This part carries the 68 contacts of a U.2 drive receptacle. Datum: mating face y = 0, wires toward +y, middle of the drive's tongue x = z = 0.
- Tongue opening: 33.9 × 1.4 mm, 5.4 deep. The tongue's key needs 4.9 mm width at x = 5.08, 1.15 higher.
- Alignment channels at x = ±19, z = 0.45 take posts 1.9 mm thick, tapering to 0.6.
- Contacts, 0.3 mm strip, enter from behind: seven at 1.27 mm pitch inward from x = 15.88 and fifteen from x = -15.88, z = 1.025; six at 0.8 mm over the key, z = 2.175; 40 at 0.8 mm from x = 15.48, z = -1.025. Roots 0.75 mm (wide) and 0.46 mm (others), crowns narrower. Each bends 0.28 mm outward.
- A board 36 × 1.6 mm starts at y = 9.2, soldered from y = 10.
- Resin shuts the passages round the contacts' tails, from y = 9.2 to 10. An inner mould, 39 × 5.4 mm, then closes round board and tails from y = 9.2.
- A cover, 42.6 × 7.8 mm outside, is moulded last round the rear, from y = 6.2 on, and must grip it.
- 100,000 a year.

Solder 0.8 mm behind the plastic rules out PBT, so I mould this in PPS-GF40, which also fills thin ribs. The mould opens along the contacts, and every passage therefore opens to the rear.

Each passage is a T. The narrow crown passes through the stem, while root and shank lie in the bar, where the barbs bite 0.04 mm a side. At 0.8 mm pitch a 0.56 mm seat leaves ribs of 0.24 mm. Room outside each beam lets it give way. In front, a lip covers the contact's tip, so the entering tongue cannot catch and buckle it.

The key stands on the nose at x = 5.08, and the posts reach 1.7 mm ahead of the face to align before the tongue enters. Behind the nose, a flange 40.4 × 5.8 mm and 2 mm thick gives the cover something to hold. Two ears run on to y = 11.2, with slots 1.7 mm high that take the board's corners. Three narrow slits open the roof over three of the upper contacts.

The model, in CadQuery:

```python
"""Drive insulator."""

from math import radians, sqrt, tan
import cadquery as cq

DRAFT = 0.5
INSERT_R = 0.4  # on edges that are moulded over
FACE_W = 35.8
FACE_H = 4.6
FACE_BEVEL = 0.25
SHOULDER = 0.5
SLOT_W, SLOT_H, SLOT_L, LEAD_IN = 33.9, 1.4, 5.4, 0.15
KEY_X, KEY_W, KEY_SLOT_W, KEY_RISE = 5.08, 5.8, 4.9, 1.15
POST_X, POST_W, POST_H, POST_Z, POST_TIP, POST_L = 19, 2.4, 1.9, 0.45, 0.6, 1.7
FLANGE_Y, FLANGE_END, FLANGE_H = 7.2, 9.2, FACE_H + KEY_RISE + 0.05
EAR_X, EAR_END, BOARD_PLAY = 17.1, 11.2, 0.05  # two slotted ears hold the board's corners
MID_Z = KEY_RISE / 2  # the middle of flange, inner mould and cover
WIDE_PITCH, FINE_PITCH, S1_X, E7_X = 1.27, 0.8, 15.88, 15.48
S_XS = [S1_X - i * WIDE_PITCH for i in range(7)]
P_XS = [-S1_X + (14 - i) * WIDE_PITCH for i in range(15)]
KEY_XS = [KEY_X + (2.5 - i) * FINE_PITCH for i in range(6)]
FINE_XS = [E7_X - i * FINE_PITCH for i in range(40)]
VENT_W, VENT_Y, VENT_END = 0.5, 1.6, 5.4
STRIP_T = 0.3
WIDE, FINE = (0.55, 0.75), (0.3, 0.46)  # a beam's width at crown and root; the drive's tongue of 1.23 bends each 0.28, to 0.8 and 0.5 N
ROOT_Y = 7.6
NECK_Y = 5.8
FIRST_PINS, FIRST_LEAD = (4, 12), 0.5  # grounds P4 and P12 stand further forward and make first
SHANK = 0.04
BARB = 0.05
BITE = 0.04
LIP_L, LIP_Z, ROOM_Z, BEAM_PLAY, PASSAGE_H = 0.9, 1, 1.45, 0.03, 0.75  # each tip shelters behind a lip
BOARD_W = 36
BOARD_T = 1.6
SOLDER_T = 0.075  # under each tail
TAIL_Z = BOARD_T / 2 + SOLDER_T + STRIP_T / 2


def across(y, x=0, z=0):
    """A workplane across a connector; it looks toward the mating face."""
    return cq.Workplane("XZ", origin=(x, y, z))


def seat_width(beam):
    return beam[1] + 2 * (SHANK + BARB - BITE)


WIDE_PLACES = [
    *(cq.Location((x, 0, 0)) for x in S_XS),
    *(cq.Location((x, -FIRST_LEAD if n in FIRST_PINS else 0, 0)) for n, x in enumerate(P_XS, 1)),
]
KEY_PLACES = [cq.Location((x, 0, 0)) for x in KEY_XS]
FINE_PLACES = [cq.Location((x, 0, 0), (0, 1, 0), 180) for x in FINE_XS]
ROWS = [(WIDE_PLACES, WIDE, 0), (KEY_PLACES, FINE, KEY_RISE), (FINE_PLACES, FINE, 0)]


def nose_outline(inset):
    """The outline of face, key and guide posts, drawn in by the draft."""
    x, top = FACE_W / 2 - inset, FACE_H / 2 - inset
    shoulder = SHOULDER - (2 - sqrt(2)) * inset
    post_x = POST_X + POST_W / 2 - inset
    post_low, post_top = POST_Z - POST_H / 2 + inset, POST_Z + POST_H / 2 - inset
    key_left, key_right = KEY_X - KEY_W / 2 + inset, KEY_X + KEY_W / 2 - inset
    return [
        (-x, -top),
        (x, -top),
        (x, post_low),
        (post_x, post_low),
        (post_x, post_top),
        (x, post_top),
        (x, top - shoulder),
        (x - shoulder, top),
        (key_right, top),
        (key_right, top + KEY_RISE),
        (key_left, top + KEY_RISE),
        (key_left, top),
        (-x + shoulder, top),
        (-x, top - shoulder),
        (-x, post_top),
        (-post_x, post_top),
        (-post_x, post_low),
        (-x, post_low),
    ]


def drive_body():
    """The drive insulator's outside: nose, key, guide posts, flange and ears."""
    lean = 2 * FLANGE_Y * tan(radians(DRAFT))
    body = (
        across(FLANGE_Y)
        .polyline(nose_outline(0)).close()
        .workplane(offset=FLANGE_Y)
        .polyline(nose_outline(lean / 2)).close()
        .loft(ruled=True)
    )
    body = (
        body.faces("<Y").edges("|X")
        .filter(lambda edge: edge.Length() > POST_W)
        .chamfer(FACE_BEVEL)
    )
    for side in (-1, 1):
        tip = (
            across(0, side * POST_X, POST_Z)
            .rect(POST_W - lean, POST_H - lean)
            .workplane(offset=POST_L)
            .rect(POST_TIP, POST_TIP)
            .loft(ruled=True)
        )
        body = body.union(tip)
    flange = (
        across(FLANGE_Y, z=MID_Z)
        .rect(2 * POST_X + POST_W, FLANGE_H)
        .extrude(FLANGE_Y - EAR_END)
        .edges("|Y").fillet(INSERT_R)
    )
    between_ears = across(EAR_END, z=MID_Z).rect(2 * EAR_X, FLANGE_H).extrude(EAR_END - FLANGE_END)
    flange = flange.cut(between_ears).faces(">Y").edges().fillet(INSERT_R / 2)
    return body.union(flange)


def drive_slot():
    """The slot for the drive's tongue, and the room in which each beam gives way."""
    slot = cq.Workplane()
    lean = 2 * SLOT_L * tan(radians(DRAFT))
    for x, w, rise in ((0, SLOT_W, 0), (KEY_X, KEY_SLOT_W, KEY_RISE)):
        h = SLOT_H + rise
        slot = slot.union(
            across(0, x, rise / 2)
            .rect(w + 0.05, h + 0.05)
            .workplane(offset=-SLOT_L)
            .rect(w + 0.05 - lean, h + 0.05 - lean)
            .loft(ruled=True)
        )
        slot = slot.union(
            across(0, x, rise / 2)
            .rect(w + 2 * LEAD_IN, h + 2 * LEAD_IN)
            .workplane(offset=-LEAD_IN)
            .rect(w, h)
            .loft(ruled=True)
        )
    rooms = []
    for places, beam, rise in ROWS:
        room = (
            cq.Workplane(origin=(0, ROOT_Y / 2, rise + (LIP_Z + ROOM_Z) / 2))
            .box(seat_width(beam), ROOT_Y, ROOM_Z - LIP_Z)
            .val()
        )
        rooms += [room.moved(place) for place in places]
    return cq.Workplane().newObject([slot.val(), *rooms])


def contact_passage(beam, rise):
    """A T-shaped passage, open to the rear: the crown goes through its stem, root and shank lie in its bar and the barbs bite there."""
    top = TAIL_Z + rise + STRIP_T / 2
    lean = (ROOT_Y - LIP_L) * tan(radians(DRAFT))
    w, h = beam[0] + 2 * BEAM_PLAY, PASSAGE_H
    stem = (
        across(LIP_L, z=top - h / 2)
        .rect(w, h)
        .workplane(offset=LIP_L - ROOT_Y)
        .center(0, -lean / 2)
        .rect(w + lean, h + lean)
        .loft(ruled=True)
    )
    rear = (
        across(ROOT_Y, z=top - (h + lean) / 2)
        .rect(w + lean, h + lean)
        .extrude(ROOT_Y - FLANGE_END - FIRST_LEAD)
    )
    bar = (
        across(NECK_Y, z=TAIL_Z + rise)
        .rect(seat_width(beam), STRIP_T)
        .extrude(NECK_Y - FLANGE_END - FIRST_LEAD)
    )
    return stem.union(rear).union(bar)


def drive_passages():
    """All that opens to the rear: the contacts' passages, and the board's slots in the ears."""
    slots = (
        across(EAR_END)
        .rect(BOARD_W + 2 * BOARD_PLAY, BOARD_T + 2 * BOARD_PLAY)
        .extrude(EAR_END - FLANGE_END)
    )
    passages = []
    for places, beam, rise in ROWS:
        passage = contact_passage(beam, rise).val()
        passages += [passage.moved(place) for place in places]
    return cq.Workplane().newObject([slots.val(), *passages])


def drive_vents():
    """Slits over the ground contacts S1 and S4, and over E1."""
    return (
        cq.Workplane()
        .pushPoints([(x, VENT_Y, ROOM_Z + rise) for x, rise in ((S_XS[0], 0), (S_XS[3], 0), (KEY_XS[0], KEY_RISE))])
        .box(VENT_W, VENT_END - VENT_Y, FACE_H, centered=(True, False, False))
    )


def make_drive_insulator():
    insulator = drive_body()
    for room in (drive_slot(), drive_passages(), drive_vents()):
        insulator = insulator.cut(room)
    return insulator


result = make_drive_insulator()
```
